The cradle holds a 20 g camera, 19 mm square, on a gimbal's rotor. From the pitch axis (x along it, y rearward, z up), the camera's back lies at y = 6.2, centred on x = −2.85, with four M1.4 threads on a 16 mm square for screws 5 mm long; its coaxial lead leaves to the left. The rotor's 20 mm face at x = 8.2 has M1.6 threads on a 14.8 mm circle at 60°, 180° and 300° from the rear, and a 1 mm pin at 120°. A shaft head 11.94 mm wide stands 0.6 mm out of it and must be clamped. Behind the camera goes a 0.8 mm sensor board with parts on both sides; its lead comes out of the shaft and needs a 9.1 mm round room for a slack loop. The controller board stands at y = 18. Loads are a 10 N knock and 0.12 N·m about the axis. Yearly quantity: 1,500.

Everything here hangs on one side, so the cradle is a shallow box with a cheek in one piece, milled from aluminium 6061-T6 and anodised. The box is 19.4 mm square and 6.2 mm deep, with walls of 0.8 mm.

The camera screws sit in counterbores that leave 3 mm under their heads, so 2 mm of thread reaches the camera. The sensor board lies in a pocket 2.9 mm deep between the four corner bosses, with a further 2.5 mm behind it for its parts. A 3.2 mm notch in the left wall lets the camera's lead out.

The cheek is 1.35 mm thick, enough for countersunk M1.6 heads. Its recess for the shaft's head is 12 mm wide and 0.57 mm deep, 0.03 mm less than the head, so the screws clamp it. A 9.4 mm opening through the middle holds the lead's loop.

Bevels on the back edges cut the box's sweep from 15.7 to 14.4 mm, which leaves 3.6 mm between box and controller.

The model, in build123d:

```python
"""Cradle."""

import math
from build123d import *

SCREW_D = 1.6
HOLE_PLAY = 0.2
SCREW_CLEAR = SCREW_D + HOLE_PLAY
SINK_D = 3.2
PIN_CLEAR = 1.05
CRADLE_X, CRADLE_W, CRADLE_FRONT, CRADLE_BACK, BACK_BEVEL, EDGE_BEVEL = -2.85, 19.4, 6.2, 12.4, 2.4, 0.4
CAMERA_PITCH, CAMERA_HOLE, CAMERA_BORE, CAMERA_GRIP = 16, 1.5, 2.5, 3
CRADLE_WALL, CORNER_BOSS_R, POCKET_R = 0.8, 1.9, 1.3
CRADLE_LEFT, CHEEK_X = CRADLE_X - CRADLE_W / 2, CRADLE_X + CRADLE_W / 2
GROOVE_W, GROOVE_Y = 3.2, 6.6  # way out for the camera's coaxial lead
SENSOR_Y = 9.1
RELIEF_Z = (-4.7, 5.9)  # room for the parts behind the sensor board
SENSOR_SCREWS = [(-4.3, -6.1), (4.3, -6.1)]
LOOP_ROOM_D, LEAD_SLOT_W, LEAD_SLOT_Y = 9.4, 1.7, (1, 8.4)  # room for the sensor lead's slack loop, and its way to the plug
DRUM_D = 20
SEAM = 0.15
CAP_X = 8.2
CHEEK_PCD, CHEEK_ANGLE, CHEEK_PIN_ANGLE = 14.8, 60, 120
SHAFT_HEAD_D = 12
SHAFT_HEAD_H = 0.6
HEAD_NIP = 0.03
SENSOR_SOCKET_AT = (2.8, 3)


def span(u, v, r=0, mode=Mode.ADD):
    """A rectangle from u[0] to u[1] and from v[0] to v[1], with corner radius r."""
    with Locations(((u[0] + u[1]) / 2, (v[0] + v[1]) / 2)):
        if r:
            RectangleRounded(u[1] - u[0], v[1] - v[0], r, mode=mode)
        else:
            Rectangle(u[1] - u[0], v[1] - v[0], mode=mode)


def across(x, sketch):
    """The sketch set square to the pitch axis at x."""
    return Plane.YZ.offset(x) * sketch


def facing(y, sketch):
    """The sketch set upright at y, looking ahead."""
    return Plane.XZ.offset(-y) * sketch


def wire_slot(ends, z, width):
    with BuildSketch() as slot:
        with Locations(((ends[0] + ends[1]) / 2, z)):
            SlotOverall(ends[1] - ends[0], width)
    return slot.sketch


def lead_slot():
    return wire_slot(LEAD_SLOT_Y, SENSOR_SOCKET_AT[1], LEAD_SLOT_W)


def cradle_side():
    """The cradle's box from the side; the bevels keep its sweep clear of the controller."""
    top, knee = CRADLE_W / 2, CRADLE_BACK - BACK_BEVEL
    with BuildSketch() as side:
        Polygon((CRADLE_FRONT, -top), (knee, -top), (CRADLE_BACK, BACK_BEVEL - top), (CRADLE_BACK, top - BACK_BEVEL), (knee, top), (CRADLE_FRONT, top), align=None)
    return side.sketch


def cheek_outline():
    side, top = cradle_side(), CRADLE_W / 2
    with BuildSketch() as cheek:
        Circle(DRUM_D / 2)
        span((-DRUM_D, DRUM_D), (-top, top), mode=Mode.INTERSECT)
        span((0, CRADLE_FRONT), (-top, top))
        add(side)
    return cheek.sketch


def cradle_pocket(play=0):
    """The pocket, or with play the board that lies in it, about the cradle's middle."""
    half = CRADLE_W / 2 - CRADLE_WALL - play
    with BuildSketch() as pocket:
        Rectangle(2 * half, 2 * half)
        with GridLocations(CAMERA_PITCH, CAMERA_PITCH, 2, 2):
            Circle(CORNER_BOSS_R + play, mode=Mode.SUBTRACT)
        fillet(pocket.vertices(), POCKET_R - play)
    return pocket.sketch


def cradle_relief():
    half = CRADLE_W / 2 - CRADLE_WALL
    with BuildSketch() as relief:
        span((-half, half), RELIEF_Z, POCKET_R)
    return relief.sketch


def lead_groove():
    with BuildSketch() as groove:
        with Locations((GROOVE_Y - GROOVE_W / 2, 0)):
            SlotCenterToCenter(GROOVE_W, GROOVE_W)
    return groove.sketch


middle, top = Pos(CRADLE_X, 0, 0), CRADLE_W / 2
with BuildPart() as cradle:
    extrude(across(CRADLE_LEFT, cradle_side()), CRADLE_W)
    extrude(across(CHEEK_X, cheek_outline()), CAP_X - CHEEK_X)
    with Locations(*[Location((CRADLE_LEFT, CRADLE_BACK - BACK_BEVEL, z), (0, 45, 0)) for z in (-top, top)]):
        Box(EDGE_BEVEL * math.sqrt(2), CRADLE_W, EDGE_BEVEL * math.sqrt(2), mode=Mode.SUBTRACT)
    extrude(middle * facing(SENSOR_Y, cradle_pocket()), SENSOR_Y - CRADLE_FRONT, mode=Mode.SUBTRACT)
    camera_face = cradle.faces().filter_by(Plane.XZ).filter_by_position(Axis.Y, CRADLE_FRONT - 0.01, CRADLE_FRONT + 0.01)[0]
    chamfer(camera_face.inner_wires()[0].edges(), SEAM)
    extrude(middle * facing(CRADLE_BACK - CRADLE_WALL, cradle_relief()), CRADLE_BACK - CRADLE_WALL - SENSOR_Y, mode=Mode.SUBTRACT)
    extrude(across(CRADLE_LEFT, lead_groove()), CRADLE_WALL, mode=Mode.SUBTRACT)
    extrude(across(CAP_X, lead_slot()), CHEEK_X - CRADLE_WALL - SEAM - CAP_X, mode=Mode.SUBTRACT)
    with Locations(Location((CRADLE_X, CRADLE_BACK, 0), (-90, 0, 0))):
        with GridLocations(CAMERA_PITCH, CAMERA_PITCH, 2, 2):
            CounterBoreHole(CAMERA_HOLE / 2, CAMERA_BORE / 2, CRADLE_BACK - CRADLE_FRONT - CAMERA_GRIP, CRADLE_BACK - CRADLE_FRONT)
    with Locations(*[Location((CRADLE_X + u, SENSOR_Y, v), (90, 0, 0)) for u, v in SENSOR_SCREWS]):
        Hole(SCREW_D / 2, CRADLE_BACK - SENSOR_Y)
    with Locations(Plane.YZ.offset(CAP_X)):
        CounterBoreHole(LOOP_ROOM_D / 2, SHAFT_HEAD_D / 2, SHAFT_HEAD_H - HEAD_NIP, CAP_X - CHEEK_X)
        with PolarLocations(CHEEK_PCD / 2, 1, CHEEK_PIN_ANGLE):
            Hole(PIN_CLEAR / 2, CAP_X - CHEEK_X)
    with Locations(Plane((CHEEK_X, 0, 0), x_dir=(0, 1, 0), z_dir=(-1, 0, 0))):
        with PolarLocations(CHEEK_PCD / 2, 3, CHEEK_ANGLE):
            CounterSinkHole(SCREW_CLEAR / 2, SINK_D / 2, CAP_X - CHEEK_X, 90)

result = cradle.part
```
